A rover's camera crossbar stands on two legs, each leaning 20° forward, with a strut in front. This piece is one leg. Datum: its foot pin, in mm.

- Foot: a channel 40.4 wide inside, with an M10 bolt across it as the pin. Screw heads in the channel's floor end 36 below the pin.
- Head: two plates, 40.5 apart, grip the leg's sides. M8 bolts cross them and the leg at 780 and 890 from the pin, along the leg.
- The crossbar, 40 square and upright, runs past in front, centred 363 forward of the pin and 859 above it.
- Someone leaning on the crossbar puts 250 N sideways on each leg at its foot.
- Rain, dust and sun. Eight a year.

Both neighbours grip a width of about 40 mm, so standard 40 × 40 × 3 mm square tube in 6061-T6 fits between them as bought. The work is two square saw cuts and three drilled holes.

Sideways load governs. With 250 N at the foot, the moment at the lower M8 hole is 250 × 780 = 195 N m. That hole takes metal from the two walls that bend most, leaving a section modulus of 3,930 mm³ and a stress of 50 MPa. The alloy yields near 240 MPa.

The tube is 945 mm long. It runs 20 mm past the pin, where its tilted corner still clears the screw heads by about 10 mm. At the top it runs 35 mm past the upper bolt and stops about 8 mm short of the crossbar.

The pin's hole is 10.2 mm, so the foot has little play. The M8 holes are 9 mm, to let the head plates find their place.

The model, in CadQuery:

```python
"""Mast post. Along Z, with the origin on its foot's pin."""

import cadquery as cq

TUBE = 40
TUBE_T = 3
TUBE_R = 4
MAST_L = 945
MAST_HEEL = 20
MAST_BOLTS = (780, 890)
CLEAR = {3: 3.4, 4: 4.5, 5: 5.5, 6: 6.6, 8: 9, 10: 11, 12: 12.5, 16: 16.5}


def drill(spots, d):
    """Holes along Y, through both walls of the tube."""
    return cq.Workplane("XZ").pushPoints(spots).circle(d / 2).extrude(TUBE / 2, both=True)


def rounded_bar(size, radius):
    return (
        cq.Workplane("XY", origin=(0, 0, -MAST_HEEL))
        .rect(size, size)
        .extrude(MAST_L)
        .edges("|Z")
        .fillet(radius)
    )


def square_tube():
    return rounded_bar(TUBE, TUBE_R).cut(rounded_bar(TUBE - 2 * TUBE_T, TUBE_R - TUBE_T))


result = (
    square_tube()
    .cut(drill([(0, 0)], 10.2))
    .cut(drill([(0, along) for along in MAST_BOLTS], CLEAR[8]))
)
```
